- Fills the gap where a robot arm's welded cradle is screwed to the side of a frame rail.
- The cradle drops over the rails with play. The gap is 1.5 mm nominal at each joint and varies with the welding.
- Datum: the cradle beam's centre line, x along the rail, z = 0 at the rail's mid-height.
- Rail: steel tube, 40 mm high; its corners have a 5 mm radius, so its side is flat over 30 mm, from z = -15 to z = 15.
- Cradle's plate: from x = -68 to x = 21, and 32 mm high, from z = -16 to z = 16; between x = -21 and x = 21 it runs on up to z = 70, at the beam's end.
- Two M8 screws cross the gap at x = -55 and x = 8, z = 0.
- The joint passes about 350 N of shear from the arm, by friction.
- Four a year; outdoors.

The shim must carry clamping pressure over the whole joint, so it follows the cradle's plate: 89 mm long, from end to end of it, and 28 mm high, which keeps it 2 mm inside the plate's 32 mm and 1 mm inside the rail's flat, above and below.

It is laser-cut from steel sheet in four thicknesses: 1.5 mm, the nominal gap, and 0.2, 0.5 and 1 mm. The gap varies with the welding, and 1.5 mm sheet alone would fill only 1.5 mm, 3 mm and so on: a gap of 2 mm would stay open by 0.5 mm, and one of 1.2 mm would not take the shim at all. Each joint gets one shim of each thickness to choose from, and a second of 0.2 mm. They pack any gap up to 3.4 mm to within 0.2 mm: 2 mm takes 1.5 + 0.5, and 1.2 mm takes 1 + 0.2. The model builds all four thicknesses, and its result is the 1.5 mm one. Steel does not creep under the screws as plastic would, and the friction that carries the 350 N stays.

I use closed 9 mm holes rather than open slots. The shim is slid up into the gap before the screws go in, and afterwards it cannot work its way out, even if a screw slackens. The corners have a 4 mm radius, and the piece is zinc-plated.

The model, in build123d:

```python
"""Cleat shim, drawn lying flat: x runs along the rail, y is the brief's z, and z is the thickness."""

from build123d import *

THIN = 1.5  # the nominal gap
SHEETS = (0.2, 0.5, 1, THIN)  # one outline, cut from each, to pack the gap that the welding leaves
CLEAT_HOLES = (-55, 8)
CLEAR = {2: 2.4, 3: 3.4, 4: 4.5, 5: 5.5, 6: 6.6, 8: 9}
HIGH = (Align.CENTER, Align.CENTER, Align.MAX)


def drill(places, d, deep):
    with Locations(*places):
        Cylinder(d / 2, deep, align=HIGH, mode=Mode.SUBTRACT)


def rounded(long, wide, corner, plane=Plane.XY):
    with BuildSketch(plane) as sketch:
        RectangleRounded(long, wide, corner)
    return sketch.sketch


def make_cleat_shim(thick):
    with BuildPart() as piece:
        extrude(Pos(sum(CLEAT_HOLES) / 2, 0) * rounded(CLEAT_HOLES[1] - CLEAT_HOLES[0] + 26, 28, 4), amount=thick)
        drill([Pos(x, 0, thick) for x in CLEAT_HOLES], CLEAR[8], thick)
    return piece.part


shims = {thick: make_cleat_shim(thick) for thick in SHEETS}

result = shims[THIN]  # the one that fills the nominal gap
```
